- Right-hand post of the bridge on a benchtop dispenser. It holds the beam along which the glue head runs.
- Datum: centre of the foot; x outward, y to the rear, z up.
- Foot: four M8 x 25 screws from below at y ±10 and ±30, through 11.5 of plate and deck. One 5 mm dowel at x −6.5.
- Beam: 80 deep and 124 high, its end against the face at x −12.5 and its top at z 331. M5 threads at y −30 and −1, z 213 and 325; two 4 mm pins at y −15, same heights.
- Two air-regulator brackets outside: M4 at y 28, z 142 and 180, and at y −18, z 41 and 79.
- Its share of the head's drive force is 31 N sideways at z 269; sway under 0.05.
- The outside may not pass x 12.5, the base's side.
- Operators touch it. 60 a year.

Sideways sway sets the thickness. A 25 x 80 bar, taken as a cantilever, moves 31 x 269³ / (3 x 69,000 x 104,000) = 0.03 mm. At 20 mm thick it would move 0.055 mm and miss the limit.

The post is milled from 6061-T6 flat bar, with the foot holes made in a jig, and powder coated. It stands 331 mm high, level with the beam's top.

The beam screws pass from outside through counterbores 7 mm deep, so no head stands proud. The upper counterbores leave only 1.25 mm of wall under the top. I accept that because the beam's flange fixes the screws' height, and the clamping load bears on the counterbore's floor.

The lower beam pin has a round hole and the upper one a slot, so height and squareness are set without a forced fit. The M8 threads are 16 deep. Outer edges and counterbore mouths have 0.3 mm chamfers for the hand.

The model, in CadQuery:

```python
"""Right column."""

import cadquery as cq

SHEET = 1.52
EDGE_BREAK = 0.3  # where a hand meets a cut edge: brushed on sheet, chamfered on the mill
PITCH = {3: 0.5, 4: 0.7, 5: 0.8, 6: 1, 8: 1.25}
CORE = {3: 2.5, 4: 3.3, 5: 4.2, 6: 5, 8: 6.8}
CLEAR = {3: 3.4, 4: 4.5, 5: 5.5, 6: 6.6, 8: 9}
HEAD_BORE = {3: 6, 4: 8, 5: 9.5, 6: 11}
DOWEL_TIGHT = 4.98
PIN = 4
PIN_FREE = 4.02
PIN_L = 12
PIN_IN = 7
PIN_SLOT = 2
FOOT_H, FRAME_H, BED_T = 20, 97, 10
FLOOR = FOOT_H + SHEET
BED = FLOOR + FRAME_H + BED_T
DECK = BED + SHEET
COLUMN_T, GANTRY_FRONT, GANTRY_D = 25, 195, 80
COLUMN_Y = GANTRY_FRONT + GANTRY_D / 2
COLUMN_SCREWS = (-30, -10, 10, 30)
COLUMN_R = 0.5
DOWEL_IN = 6.5
DOWEL_DEPTH = 11
BEAM_H = 124
BEAM_Z = 399
FLANGE_T = 12
BEAM_TOP = BEAM_Z + BEAM_H / 2
FLANGE_MID = (BEAM_H - FLANGE_T) / 2
BEAM_THREAD, BEAM_SCREWS = 5, [(y, BEAM_Z + z) for y in (205, 234) for z in (-FLANGE_MID, FLANGE_MID)]
BEAM_PINS = [(220, BEAM_Z + z) for z in (-FLANGE_MID, FLANGE_MID)]
BEAM_SINK = 7
BRACKET_Y = 18
REGULATORS = [(226, 291), (180, 190)]  # y, z
BRACKET_SCREWS = [(19, -19), (19, 19)]

BOTTOM = cq.Plane(origin=(0, 0, 0), xDir=(1, 0, 0), normal=(0, 0, -1))
LEFT = cq.Plane.named("YZ", origin=(-COLUMN_T / 2, 0, 0))
RIGHT = cq.Plane.named("YZ", origin=(COLUMN_T / 2, 0, 0))


def on_column(points):
    """Machine y and z, as seen from the column's foot."""
    return [(y - COLUMN_Y, z - DECK) for y, z in points]


def tapped(body, plane, points, size, depth):
    """Blind threads, drilled three pitches deeper."""
    return (
        body.copyWorkplane(cq.Workplane(plane))
        .pushPoints(points)
        .hole(size, depth)
        .pushPoints(points)
        .hole(CORE[size], depth + 3 * PITCH[size])
    )


def pin_seats(body, plane, points):
    """For two pins: a reamed hole, and a slot that points at it."""
    (hole, slot), depth = points, PIN_L - PIN_IN + 0.5
    return (
        body.copyWorkplane(cq.Workplane(plane))
        .pushPoints([hole])
        .circle(PIN_FREE / 2)
        .cutBlind(depth)
        .pushPoints([hole])
        .circle((PIN - 0.2) / 2)
        .cutBlind(depth + 1)
        .pushPoints([slot])
        .slot2D(PIN_FREE + PIN_SLOT, PIN_FREE, 90)
        .cutBlind(depth)
    )


post = (
    cq.Workplane("XY")
    .box(COLUMN_T, GANTRY_D, BEAM_TOP - DECK, centered=(True, True, False))
    .edges("|X")
    .fillet(COLUMN_R)
    .faces("<X or >X")
    .edges()
    .chamfer(EDGE_BREAK)
)

post = tapped(post, BOTTOM, [(0, y) for y in COLUMN_SCREWS], 8, 16)
post = post.pushPoints([(-DOWEL_IN, 0)]).hole(DOWEL_TIGHT, DOWEL_DEPTH + 2)

post = pin_seats(post, LEFT, on_column(BEAM_PINS))

post = (
    post.copyWorkplane(cq.Workplane(RIGHT))
    .pushPoints(on_column(BEAM_SCREWS))
    .cboreHole(CLEAR[BEAM_THREAD], HEAD_BORE[BEAM_THREAD], BEAM_SINK)
)

mounts = [(y + BRACKET_Y + a, z + b) for y, z in REGULATORS for a, b in BRACKET_SCREWS]
post = tapped(post, RIGHT, on_column(mounts), 4, 8.5)

# the counterbores' mouths lie open to the hand
post = post.faces(">X").edges(cq.selectors.RadiusNthSelector(-1)).chamfer(EDGE_BREAK)

result = post
```
